- Joins three supply wires to three motor leads in an earthed metal box: 200 to 220 V, 0.7 A a phase.
- Datum: midway between two M4 threaded posts, 30 mm apart, on the plane of their faces.
- A support rib lies in the same plane, 24 mm below the datum.
- The motor leads come out through a bush 19 mm wide, centred 2 mm above the datum and behind the plane; keep its front clear.
- Each phase has a copper link, 21.5 x 9 x 1.2 mm, with holes 12.5 mm apart for two M4 screws. Under each screw goes a ring lug 8 mm wide.
- Room: 46 mm wide. The cable gland ends 43 mm below the datum.
- Screws are tightened by hand, and phases may be swapped on site. The motor is warm.
- 12,000 a year.

The board must insulate, bear a warm motor and keep screws tight, so it is compression moulded in bakelite, which does not soften or creep like a common thermoplastic. Threads in it would crumble; six 5 mm pockets, 8 mm deep, hold brass M4 inserts. The 10 mm block leaves 2 mm of insulation behind them.

The block is 44 x 27 mm. Its three poles stand 14 mm apart, so the 9 mm links have 5 mm between them. A barrier 2.5 mm thick and 5 mm high fills the middle of each gap, and two more guard the outer sides against the box's walls.

The block lies below the lead bush and rests on the rib, which takes the push of a screwdriver. Two ears, 3 mm thick, reach up to the posts. They leave 19 mm between them, and the leads come out there. Slight draft on all sides frees the board from the mould.

The model, in build123d:

```python
"""Terminal board; the origin is the middle of the block's back, 18 mm below the datum, with y up and z away from the posts."""

from build123d import *

POLE_PITCH = 14
TERMINAL_PITCH = 12.5
BOARD_W, BOARD_L, BOARD_T, BARRIER_T, BARRIER_H = 44, 27, 10, 2.5, 5
FIXING_Y, FIXING_UP, FIXING_W, FIXING_T = 15, 18, 11, 3  # the board's two ears; the leads come out between them
INSERT_L = 8
CLEAR = {4: 4.5, 5: 5.5}
POLES = (-POLE_PITCH, 0, POLE_PITCH)
TERMINALS = [(x, s * TERMINAL_PITCH / 2) for s in (1, -1) for x in POLES]
FIXINGS = [(s * FIXING_Y, FIXING_UP) for s in (-1, 1)]

with BuildPart() as part:
    with BuildSketch():
        RectangleRounded(BOARD_W, BOARD_L, 1.5)
    extrude(amount=BOARD_T, taper=1)
    with BuildSketch():
        with Locations(*((x, y - 3) for x, y in FIXINGS)):
            RectangleRounded(FIXING_W, 16, 5)
    extrude(amount=FIXING_T, taper=2)
    with BuildSketch(Plane.XY.offset(BOARD_T)):
        with GridLocations(POLE_PITCH, 0, 2, 1):
            RectangleRounded(BARRIER_T, BOARD_L - 1, 1)
        with GridLocations(BOARD_W - BARRIER_T - 1, 0, 2, 1):
            RectangleRounded(BARRIER_T, BOARD_L - 1, 1)
    extrude(amount=BARRIER_H, taper=2)
    with Locations(*((x, y, BOARD_T) for x, y in TERMINALS)):
        Hole(2.5, INSERT_L)
    with Locations(*FIXINGS):
        Hole(CLEAR[4] / 2)

result = part.part
```
